Each track sprocket of a tracked robot turns in a bearing housing outside the hull, driven by a geared motor inside. This part joins both to the 3 mm steel hull side. Datum: the sprocket axis, at the side's inner face.

- The side has a 124 mm hole on the axis.
- Housing, from outside: 122 mm flange, 70 mm spigot 7.5 mm long, and a face seal out to 118 mm.
- Reducer, from inside: 80 mm pilot, 3 mm proud. M8 threads on a 95 mm circle: four at 45 degrees, shared with the housing's screws, and two level with the axis.
- The geared motor must stay put while the housing is off.
- Hull floor 73.5 mm below the axis; rear wall 84.5 mm behind it.
- Peak loads: 3.7 kN across the axis, 92 mm outboard, and 200 N m.
- Rain and mud outside. 240 a year.

The peak load puts 3,700 × 92 = 340 N m into a 3 mm wall, so the part is a thick plate that spreads it: S355, laser cut from 12 mm and welded in. It is a 138 mm disc with a 70 mm wide foot that reaches down to the floor and is welded there too.

Welding pulls the plate out of true, and housing and reducer must share one axis. Both faces, the 70 mm bore and the 80 mm recess are therefore machined once the plate is welded to the side, while the side is still loose and a cutter reaches both faces. The weld to the floor follows, in a jig. The blank (`machined = False`) has its bore laser cut to 67 mm, which leaves 1.5 mm a side to machine; a bore cut to 70 mm at once would leave nothing to true up. The outer face is skimmed by 0.5 mm over 123 mm, through the hole in the side, which gives the seal a clean seat. The inner face loses 0.5 mm too, which leaves 11 mm between the faces.

The recess is 3.5 mm deep for the 3 mm pilot. Four plain holes pass the shared screws. The two level holes are counterbored 5.3 mm deep, so that the motor's own screws, low-head M8 to DIN 7984 with heads 5 mm high, lie below the housing's flange. Ordinary 8 mm heads would hold it off its seat.

The model, in OpenSCAD:

```openscad
// Drive pad.

$fn = 180;

SPROCKET = [388, 196];
BELLY_T = 2.5;
FLOOR = 120;
FLOOR_TOP = FLOOR + BELLY_T;
PAD_BLANK = 12;
PAD_SKIM = 0.5;
PAD_D = 138;
PAD_FOOT = 70;
PAD_FILLET = 6;
PAD_RECESS = 3.5;
PAD_CHAMFER = 0.6;
PAD_T = PAD_BLANK - PAD_SKIM;
HOUSING_FLANGE = 122;
HOUSING_SPIGOT = 70;
SEAT_D = HOUSING_FLANGE + 1;
REDUCER_PILOT = 80;
REDUCER_PCD = 95;
SINK_D = 14;
SINK_DEPTH = 5.3;
M8_CLEAR = 9;
eps = 0.01;

function circle_of(pcd, count, first = 0) =
    [for (k = [0 : count - 1])
        let (a = first + k * 360 / count)
        pcd / 2 * [cos(a), sin(a)]];

DRIVE_BOLTS = circle_of(REDUCER_PCD, 4, 45);
REDUCER_BOLTS = circle_of(REDUCER_PCD, 2);

// Round pad with a square-cornered foot, filleted where the two meet.
module outline() {
    foot = SPROCKET[1] - FLOOR_TOP;
    offset(r = -PAD_FILLET) offset(delta = PAD_FILLET) {
        circle(d = PAD_D);
        translate([-PAD_FOOT / 2, -foot]) square([PAD_FOOT, foot]);
    }
}

// Housing seat, spigot bore and reducer recess, from the bottom up.
module bore() {
    spigot = HOUSING_SPIGOT / 2;
    pilot = REDUCER_PILOT / 2;
    rotate_extrude()
        polygon([
            [0, -eps],
            [SEAT_D / 2, -eps],
            [SEAT_D / 2, PAD_SKIM],
            [spigot + PAD_CHAMFER, PAD_SKIM],
            [spigot, PAD_SKIM + PAD_CHAMFER],
            [spigot, PAD_T - PAD_RECESS],
            [pilot, PAD_T - PAD_RECESS],
            [pilot, PAD_T - PAD_CHAMFER],
            [pilot + PAD_CHAMFER + eps, PAD_T + eps],
            [0, PAD_T + eps]
        ]);
}

difference() {
    linear_extrude(PAD_T) outline();
    bore();
    for (p = concat(DRIVE_BOLTS, REDUCER_BOLTS))
        translate([p[0], p[1], -eps])
            cylinder(d = M8_CLEAR, h = PAD_T + 2 * eps);
    for (p = REDUCER_BOLTS)
        translate([p[0], p[1], -eps])
            cylinder(d = SINK_D, h = PAD_SKIM + SINK_DEPTH + eps);
}
```
